The lower corners of a pool robot's side covers scrape along tiles and liners, and this piece protects both cover and pool at one of them. The robot, about 20 kg with its water, travels at 13 m a minute, so a knock brings some 0.5 J.

Take x from the robot's middle, z from the floor and y outward from its centreline, in mm. The cover leaves a corner open beyond x 192 and below z 40. Its own outer faces lie at x 215.5 and y 200, with an 11 mm corner radius. Below z 27 the side face leans inward, by 3.5 at the cover's foot at z 14. In the opening stands a tab 2.5 thick, outer face at y 194, from x 192 to 209 and from z 23.5 up, with a 4.1 mm hole at x 198, z 33. Behind it turns a wheel, whose outermost face lies at y 189.2; within 27 of its axle, at x 178, z 41.7, it is dished to y 184.7. A knock can push the cover in by 1 mm. Fit it without tools or glue; 60,000 a year.

A part that meets tiles and vinyl should give, so this is a TPE moulding. It continues the cover's rounded corner but stands 0.6 mm proud of it, so it touches a flat surface before the hard cover does.

Over the tab the rubber is up to 6.6 mm thick. Beyond the tab's end and below its foot it reaches inward to y 191.5. It so wraps two edges of the tab, and a scrape can't turn it about its single fixing.

That fixing is a 4 mm peg with a 0.5 mm barb all round, pushed through the hole from outside until the barb springs out behind the 2.5 mm tab. The peg's tip ends at y 189.3, only 0.1 mm short of the turning wheel's outermost face, and a knock can push the cover in further than that. But the peg stands 22 mm from the axle, over the wheel's dish, and clears its floor by 4.6 mm.

Small gaps of 0.2 to 0.3 mm to the cover's edges let it seat. The lower edge sweeps up from z 16.5 toward the nose.

The model, in build123d:

```python
"""Right bumper, drawn with x along the robot from its middle, y up from the floor and z outward from the centreline: the brief's z is y here, and its y is z."""

from functools import cache
from build123d import *

HALF_WIDTH, HALF_LENGTH, CORNER = 200, 215.5, 11
MOUTH_HALF = 191.5
PEG_D, BARB = 4, 0.5  # the soft push-in peg
COVER_FOOT, BEVEL_TOP, BEVEL = 14, 27, 3.5
BUMPER_X, BUMPER_TOP, BUMPER_FOOT, BUMPER_PROUD, BUMPER_PEG = 192, 40, 16.5, 0.6, (198, 33)
TAB_IN, TAB_OUT, TAB_END, TAB_FOOT = 191.5, 194, 209, 23.5  # the tab behind each bumper
SUBTRACT, INTERSECT = Mode.SUBTRACT, Mode.INTERSECT


def block(x0, x1, y0, y1, z0, z1):
    return Solid.make_box(abs(x1 - x0), abs(y1 - y0), abs(z1 - z0), Plane((min(x0, x1), min(y0, y1), min(z0, z1))))


def turned(*profile):
    """The profile (r, z) revolved about z."""
    with BuildPart() as body:
        with BuildSketch(Plane.XZ):
            Polygon(*profile, align=None)
        revolve(axis=Axis.Z)
    return body.part


def barbed_peg(z0, z1, at):
    """A soft peg that is pushed down through a wall; its barb catches at z1."""
    r = PEG_D / 2
    return Pos(*at) * turned((0, z0), (r, z0), (r, z1), (r + BARB, z1), (r + BARB, z1 - 0.5), (r - 0.6, z1 - 2.2), (0, z1 - 2.2))


@cache
def cover_body(less=0):
    """The side covers' outer form: round at both ends, bevelled along the foot."""
    half, out = HALF_LENGTH - less, HALF_WIDTH - less
    with BuildPart() as body:
        with BuildSketch(Plane.XZ.offset(-130)) as plan:
            Polygon((-half, MOUTH_HALF - 10), (half, MOUTH_HALF - 10), (half, out), (-half, out), align=None)
            fillet(plan.vertices().group_by(Axis.Y)[-1], CORNER - less)
        extrude(amount=130, dir=(0, -1, 0))
        with BuildSketch(Plane.YZ):
            Polygon((BEVEL_TOP, out), (0, out), (0, out - BEVEL * BEVEL_TOP / (BEVEL_TOP - COVER_FOOT)), align=None)
        extrude(amount=HALF_LENGTH + 5, both=True, mode=SUBTRACT)
        add(block(-300, 300, -10, 140, 150, MOUTH_HALF), mode=SUBTRACT)
    return body.part


end = 1

near, foot = BUMPER_X + 0.3, BUMPER_FOOT
with BuildPart() as bumper:
    with BuildSketch(Plane.XY.offset(TAB_IN)):
        with BuildLine():
            Polyline((end * (HALF_LENGTH + 1), BUMPER_TOP - 7), (end * (HALF_LENGTH + 1), BUMPER_TOP - 0.2),
                     (end * near, BUMPER_TOP - 0.2), (end * near, foot))
            Spline((end * near, foot), (end * TAB_END, foot + 5.5), (end * (HALF_LENGTH + 1), BUMPER_TOP - 7),
                   tangents=((end, 0.15), (end * 0.1, 1)))
        make_face()
    extrude(amount=12, dir=(0, 0, 1))
    add(cover_body(-BUMPER_PROUD), mode=INTERSECT)
    add(block(end * BUMPER_X, end * (TAB_END + 0.2), TAB_FOOT - 0.2, 60, 150, TAB_OUT), mode=SUBTRACT)
    add(barbed_peg(TAB_OUT + 1, TAB_IN, (end * BUMPER_PEG[0], BUMPER_PEG[1])))

result = bumper.part
```
